A 430 g classroom robot drives on two wheels and needs grip on smooth, dusty floors.

- The tyre fits a plastic hub 15 mm wide. The hub has a seat 54.4 mm across at each edge and, in the middle, a ribbed band 9.8 mm wide and 59.4 mm across.
- Rolling radius 32.5 mm, fixed by the axle's height.
- It carries up to 2.1 N and must not slip on the hub at 0.078 N m.
- Children fit it by hand, without glue.
- The robot's side wall is 6 mm from the wheel's inner face.
- 6,000 are needed each year.

Without glue the tyre has to hold by its own stretch, so I choose natural rubber and a U section: two lips that squeeze the hub's seats, with a groove between them for the ribbed band.

The bore is 52.8 mm, which stretches 3 % on the seats. With rubber of about 2 MPa stiffness, 22 mm² of lip section and a mean stretch of 2.8 %, the ring tension is about 1.2 N. It presses on the hub with 2π x 1.2 = 7.5 N, and at a friction of 0.5 that holds 0.1 N m, above the 0.078 asked. To go on, the bore stretches 12.5 % over the band, which hands can do.

The tread is slightly crowned, with three grooves round it and 30 cross grooves and pockets at each shoulder. At its thinnest, in the pockets, 1.3 mm of rubber remains over the band.

It is compression moulded between two plates that part in the middle groove. A loose core forms the inside, and the tyre is stretched off it.

The model, in build123d:

```python
"""Tyre. A U-section ring with a block tread; z = 0 is its middle plane."""

from build123d import *

AXLE_Z = 32.5
WHEEL_W = 15
TYRE_R = AXLE_Z
RIM_R = 27.2
BAND_R = 29.7
BAND_W = 9.8
TYRE_STRETCH, TYRE_PLAY = 0.8, 0.1          # the bore's radius is this much under the rim's; play round the ribs
SHOULDER_R, TREAD_DEPTH = 31.7, 0.8
TREAD_BLOCKS, TREAD_GROOVE_W, TREAD_GROOVE_L, TREAD_POCKET = 30, 1.2, 5.8, (3, 3)
TREAD_LINES, TREAD_LINE_W = (-3.2, 0, 3.2), 0.8

half, bore = WHEEL_W / 2, RIM_R - TYRE_STRETCH
room_r, room_z = BAND_R + TYRE_PLAY, BAND_W / 2 + TYRE_PLAY
with BuildPart() as tyre:
    with BuildSketch(Plane.XZ):
        with BuildLine():
            ThreePointArc((SHOULDER_R, -half), (TYRE_R, 0), (SHOULDER_R, half))
            Polyline((SHOULDER_R, half), (RIM_R, half), (bore, half - TYRE_STRETCH), (bore, room_z), (room_r, room_z),
                     (room_r, -room_z), (bore, -room_z), (bore, TYRE_STRETCH - half), (RIM_R, -half), (SHOULDER_R, -half))
        make_face()
        with Locations(*((TYRE_R, z) for z in TREAD_LINES)):            # grooves round the tread
            Rectangle(2 * TREAD_DEPTH, TREAD_LINE_W, mode=Mode.SUBTRACT)
    revolve(axis=Axis.Z)
    for length, width, turn, floor in ((TREAD_GROOVE_L, TREAD_GROOVE_W, 0, SHOULDER_R - TREAD_DEPTH / 2),
                                       (*TREAD_POCKET, 180 / TREAD_BLOCKS, SHOULDER_R - TREAD_DEPTH * 0.75)):
        with BuildSketch(Plane.XY.offset(half - length), Plane.XY.offset(-half)):   # cross grooves, then shoulder pockets
            with PolarLocations(floor + 1, TREAD_BLOCKS, turn + 90):
                Rectangle(2, width)
        extrude(amount=length, mode=Mode.SUBTRACT)

result = tyre.part
```
